A drone's battery tray hangs between four splayed legs, and one fitting at each leg has to carry it. Put the origin on the leg's axis, level with the tray's underside. The leg is a 20 mm carbon tube, leaning 22.5° outboard towards the ground, with a 3.1 mm rivet hole in one side at the origin. A square carbon rail, 15 mm outside and 13 mm inside, lies directly under the tray, and its open end is 30 mm inboard of the origin. Tray and rail have 3.4 mm holes at 37 and 53 mm inboard, for screws from above. A hard landing loads the fitting with about 95 N downward and pulls the rail with 126 N. Supply 240 a year, for outdoor use.

The rail is hollow, so the neatest hold is from inside: a tongue 12.8 mm square enters it by 30 mm with 0.2 mm of play. Two M3 threads in the tongue take the tray screws, which pin tray, rail and bracket together.

At 95 N the tongue bends with about 3.2 N·m where it leaves the collar. On a 350 mm³ section that is 9 MPa, which is little for 6061. The part is milled and anodised.

The collar is 28 mm long and bored 20.1 mm at 22.5° to the upright, so the tongue lies level. It slides along the leg during assembly. One M4 screw then closes its slit lug. A rivet through the side sets the height and stops the tray from creeping down the leg if the clamp loosens. The tongue's end is bevelled by 1 mm to start it in the rail.

CAD program (CadQuery, mm):

```python
"""Tray bracket. Origin: the leg's axis, level with the tray's underside. z runs up the leg, 22.5 degrees off the upright, and +x points outboard. Its tongue goes into a rail, and a rivet sets its height on the leg."""

from math import cos, radians, sin
import cadquery as cq

Z_ARM = 487
M4_CLEAR = 4.5
LEAD_IN = 0.5
CLAMP_PLAY = 0.1
HUB_GAP = 45
PLATE_T = 2
Z_FLOOR = Z_ARM - HUB_GAP / 2
Z_BELLY = Z_FLOOR - PLATE_T
RIVET_HOLE = 3.1
SLIT = 1
LEG_X = 124
SPLAY = 22.5
LEG_D = 20
BOSS_D = 24
LUG_W = 12.8
LUG_X = 21.5
PINCH_X = 17
SAW_D, SAW_X = 63, 33                # the saw that slits the leg clamps, and where it stops
TRAY_L = 410
TRAY_T = 2.5
Z_TRAY = 197
RAIL_W = 15
TONGUE_L = 30
BRACKET_L = 28
TRAY_SCREW_X = (182, 198)
TRAY_DOWN = (Z_BELLY - Z_TRAY + TRAY_T) / cos(radians(SPLAY))
BRACKET_X = LEG_X + TRAY_DOWN * sin(radians(SPLAY))


def level(u, w):
    """A point given level and plumb, in the leaning leg's x and z."""
    a = radians(SPLAY)
    return u * cos(a) + w * sin(a), w * cos(a) - u * sin(a)


def pinch(z_screw, z_saw):
    """Saw cut and screw hole of a leg clamp."""
    saw = cq.Workplane("XZ", origin=(SAW_X, 0, z_saw)).circle(SAW_D / 2).extrude(SLIT / 2, both=True)
    screw = cq.Workplane("XZ", origin=(PINCH_X, 0, z_screw)).circle(M4_CLEAR / 2).extrude(BOSS_D, both=True)
    return saw.union(screw)


LEG_SEAT = LEG_D + CLAMP_PLAY
TONGUE_HOLES = [(x - BRACKET_X, 0) for x in TRAY_SCREW_X]
TONGUE_TOP = -(RAIL_W - LUG_W) / 2

end, r = TRAY_L / 2 - BRACKET_X - TONGUE_L, BOSS_D / 2
top, low = TONGUE_TOP, TONGUE_TOP - LUG_W

side = (
    cq.Workplane("XZ")
    .polyline([level(end, top - 1), level(end, low + 1), level(end + 1, low), level(-r / 2, low), level(-r / 2, top), level(end + 1, top)])
    .close()
    .extrude(LUG_W / 2, both=True)
    .union(cq.Workplane("XY").box(LUG_X + r, LUG_W, BRACKET_L).translate(((LUG_X - r) / 2, 0, 0)))
    .edges("|Y")
    .filter(lambda e: abs(e.Center().x + r) < 0.01 and abs(e.Center().z) < BRACKET_L / 2 - 0.01)
    .fillet(3.5)
)

leg = cq.Workplane("XY").circle(LEG_SEAT / 2).extrude(BRACKET_L, both=True)
rivet = cq.Workplane("XY").circle(RIVET_HOLE / 2).extrude(BOSS_D).rotate((0, 0, 0), (1, 0, 0), -90)
tray_screws = (
    cq.Workplane("XY")
    .transformed(rotate=(0, SPLAY, 0))
    .pushPoints(TONGUE_HOLES)
    .circle(3 / 2)               # M3
    .extrude(BOSS_D, both=True)
)

result = (
    side
    .union(cq.Workplane("XY").box(BOSS_D, BOSS_D, BRACKET_L))
    .cut(leg)
    .faces("<Z").edges("%CIRCLE").chamfer(LEAD_IN)
    .cut(pinch(0, 0))
    .cut(rivet)
    .cut(tray_screws)
)
```
